A slider on a linear axis needs a housing over the place where a steel dust strip rises and passes through it. Depths are below the tool-mounting plane, lengths from the slider's middle.

- Slider 66 x 50 mm. Six pads, 14 x 8, at x 0 and ±26, y ±21, reach depth 0; tools seat only on them. The rails between them are at 2.7.
- Each side has rebates 0.8 deep from x ±17 outward, with a downward-facing edge at depth 9.8.
- The strip, 29 wide, lies at 11.9, rises to 6.15 between x ±20 and is flat again from x ±54. Felt pads 4.5 x 28.6 x 5 must press it down there, squeezed by 0.8.
- The fixed body below reaches up to depth 12.
- Flags and grease nipples on both sides, x −10 to +10.8, up to depth 5.8, stay accessible.
- Removable without tools; 1,000 a year.

A thin shell with snaps, windows and ribs is a moulding, and ABS is tough enough for the snaps. The side walls are 1.1 mm thick with 0.6 degrees of draft, and the roof is 1.7 mm.

The felt belongs where the strip comes down flat, at x 52.3 to 56.8, so the cover is 114 mm long. Five ribs at each end back the felt, above a mouth 31 mm wide for the strip. The roof is flat over 84 mm and falls toward both ends.

Pressed home, it rests on the rails, and its top lies 1 mm below the pads, which stand through windows with 0.25 mm of play. The rim then ends at depth 11.5, 0.5 mm above the fixed body. Let go, it is lifted by the felt through the barbs' 0.15 mm of play, and its top is still 0.85 mm below the pads. So no tool can seat on plastic.

That lift costs the felt 0.15 mm of its squeeze: a seat set for 0.8 mm with the cover on the rails would leave only 0.65 mm. So the ribs' lower edges and the top of the mouth lie 0.15 mm lower, at depth 7.85. The felt is squeezed by 0.95 mm while the cover is pressed home, and by the 0.8 mm it needs once it is let go.

Four barbs, each 10 mm long, hook 0.5 mm under the rebates' edges. They sit below the outer windows, so the mould forms their upper faces through these and needs no slides. Edges where steel shuts on steel lean 4 degrees. A notch in each side clears flag and nipple.

The part in FreeCAD (millimetres):

```python
"""Slider cover. z runs up from the underside of the whole axis, so the tool-mounting plane is at z 59.5 (TABLE_Z); x and y start at the slider's middle."""

import math
import FreeCAD as App
import Part
from FreeCAD import Vector

SIDES = (-1, 1)
TOP_Z = 47.5
STRIP_T = 0.1
TABLE_Z = 59.5
PAD_L, PAD_W, PAD_PITCH, PAD_Y = 14, 8, 26, 21
PADS = [(k * PAD_PITCH, s * PAD_Y) for k in (-1, 0, 1) for s in SIDES]
RAIL_Z = 56.8
CATCH_Z = 49.7
HOOD_L, HOOD_W, HOOD_FLAT_L, HOOD_NOSE_W, HOOD_R = 114, 52.8, 84, 42, 4
HOOD_Z, HOOD_TOP_Z, HOOD_NOSE_Z, HOOD_DRAFT = 48, 58.5, 53.3, 0.6
HOOD_WALL, PAD_PLAY, BARB_L, BARB_REACH = 1.1, 0.25, 10, 0.8
SHUT_OFF, WINDOW_SKIRT = 4, 1  # the lean of edges where the mould's halves meet; how far the middle windows reach under the roof
BARB_Z = CATCH_Z - 0.15  # the felt pads take up this play
RIB_T, RIB_PITCH, RIBS = 0.7, 7, 5  # over each felt pad
HOOD_MOUTH_W, HOOD_NOTCH_X, HOOD_NOTCH_Z = 31, (-10.5, 11.5), 54
FELT_X = 52.3
FELT_T = 5
FELT_SQUEEZE = 0.8
FELT_Z = TOP_Z + STRIP_T - FELT_SQUEEZE - (CATCH_Z - BARB_Z)  # the squeeze is left after the felt has lifted the cover by the barbs' play
FELT_SEAT_Z = FELT_Z + FELT_T


def along_x(points, reach, x=0):
    """A profile of (y, z) points, extruded by reach to both sides of x."""
    corners = [Vector(x - reach, u, v) for u, v in points]
    return Part.Face(Part.makePolygon(corners + corners[:1])).extrude(Vector(2 * reach, 0, 0))


def along_y(points, reach, y=0):
    """A profile of (x, z) points, extruded by reach to both sides of y."""
    corners = [Vector(u, y - reach, v) for u, v in points]
    return Part.Face(Part.makePolygon(corners + corners[:1])).extrude(Vector(0, 2 * reach, 0))


def both_sides(half):
    return half + [(-u, v) for u, v in reversed(half)]


def hood_plan(inset, z):
    """The cover's plan at height z, set in by a wall and by the draft, with round nose corners."""
    flat, nose, side, tip = HOOD_FLAT_L / 2, HOOD_L / 2 - inset, HOOD_W / 2 - inset, HOOD_NOSE_W / 2 - inset
    draft = (z - HOOD_Z) * math.tan(math.radians(HOOD_DRAFT))
    lean = math.atan2(side - tip, nose - flat)
    turn = math.pi / 2 - lean
    r = HOOD_R - inset
    cx, cy = nose - r, tip - r * math.tan(turn / 2)
    x, y = flat - draft * math.tan(lean / 2), side - draft

    def corner_arc(u, v, start):
        return Part.ArcOfCircle(Part.Circle(Vector(u, v, z), Vector(0, 0, 1), r - draft), start, start + turn)

    curves = []
    for s, start in ((1, 0), (-1, math.pi)):
        first = corner_arc(s * cx, -s * cy, start - turn)
        second = corner_arc(s * cx, s * cy, start)
        curves += [
            Part.LineSegment(Vector(s * x, -s * y, z), first.StartPoint),
            first,
            Part.LineSegment(first.EndPoint, second.StartPoint),
            second,
            Part.LineSegment(second.EndPoint, Vector(s * x, s * y, z)),
            Part.LineSegment(Vector(s * x, s * y, z), Vector(-s * x, s * y, z)),
        ]
    return Part.Wire([c.toShape() for c in curves])


def hood_block(inset, top, edge_r):
    """The cover's drafted plan, set in by a wall, under a roof that falls toward both noses."""
    flat, nose = HOOD_FLAT_L / 2, HOOD_L / 2 - inset
    slope = (HOOD_TOP_Z - HOOD_NOSE_Z) / (HOOD_L / 2 - flat)
    block = Part.makeLoft([hood_plan(inset, HOOD_Z), hood_plan(inset, TABLE_Z)], True, True)
    block = block.common(along_y(both_sides([(nose + 1, HOOD_Z - 1), (nose + 1, top - slope * (nose + 1 - flat)), (flat, top)]), HOOD_W))
    roof = [f for f in block.Faces if f.normalAt(0, 0).z > 0.5]
    return block.makeFillet(edge_r, [e for f in roof for e in f.Edges
                                     if abs(e.CenterOfMass.y) > 1 or abs(e.CenterOfMass.x) > flat + 1])


def hood_outside():
    return hood_block(0, HOOD_TOP_Z, 0.5)


def shut_off(height):
    return height * math.tan(math.radians(SHUT_OFF))


def pad_window(x, side, floor):
    """Under the roof it narrows on its three open sides; the fourth runs out in the cover's wall at the level of the barbs."""
    draft = math.tan(math.radians(HOOD_DRAFT))
    wall = HOOD_W / 2 - HOOD_WALL - (BARB_Z - HOOD_Z) * draft
    plays = [(PAD_PLAY - shut_off(RAIL_Z - floor), floor), (PAD_PLAY, RAIL_Z), (PAD_PLAY + (TABLE_Z - RAIL_Z) * draft, TABLE_Z)]
    across = along_y([(x + u, z) for u, z in both_sides([(PAD_L / 2 + play, z) for play, z in plays])], HOOD_W)
    along = along_x([(side * (PAD_Y - PAD_W / 2 - play), z) for play, z in plays]
                    + [(side * (wall + (z - BARB_Z) * draft), z) for z in (TABLE_Z, floor)], PAD_L, x)
    return across.common(along)


def pad_windows():
    """The outer four reach down to the barbs, which the mould forms through them."""
    return [pad_window(x, math.copysign(1, y), BARB_Z if x else RAIL_Z - WINDOW_SKIRT) for x, y in PADS]


def hood_gaps():
    """The strip's mouths, and the notches for the flags and the grease nipples."""
    left, right = HOOD_NOTCH_X
    mouths = along_x(both_sides([(HOOD_MOUTH_W / 2 + shut_off(FELT_SEAT_Z - HOOD_Z), HOOD_Z), (HOOD_MOUTH_W / 2, FELT_SEAT_Z)]), HOOD_L)
    lean = shut_off(HOOD_NOTCH_Z - HOOD_Z)
    notches = along_y([(left - lean, HOOD_Z), (right + lean, HOOD_Z), (right, HOOD_NOTCH_Z), (left, HOOD_NOTCH_Z)], HOOD_L)
    notches = notches.makeFillet(1.2, [e for e in notches.Edges
                                       if e.CenterOfMass.z > HOOD_NOTCH_Z - 0.01 and e.Length > HOOD_L])
    return mouths.fuse(notches).removeSplitter()


seat, skirt = FELT_SEAT_Z, HOOD_W / 2 - HOOD_WALL
hood = hood_outside().cut(hood_block(HOOD_WALL, RAIL_Z, 0.3))

ribs = []
for k in range(RIBS):
    for s in SIDES:
        ribs.append(along_y([(s * x, z) for x, z in ((FELT_X, seat), (HOOD_L / 2 - 0.5, seat), (HOOD_L / 2 - 0.5, seat + 1), (FELT_X - 0.3, seat + 2.2))],
                            RIB_T / 2, (k - RIBS // 2) * RIB_PITCH))
hood = hood.multiFuse(ribs).removeSplitter()
hood = hood.cut(hood_gaps())

barbs = []
for x in (-PAD_PITCH, PAD_PITCH):
    for s in SIDES:
        barbs.append(along_x([(s * y, z) for y, z in ((skirt + 0.3, HOOD_Z), (skirt, HOOD_Z), (skirt - BARB_REACH, BARB_Z - 0.3),
                                                      (skirt - BARB_REACH, BARB_Z), (skirt + 0.3, BARB_Z))],
                             BARB_L / 2, x))
hood = hood.multiFuse(barbs).removeSplitter()

for window in pad_windows():
    hood = hood.cut(window)

result = hood.removeSplitter()
Part.show(result)
```
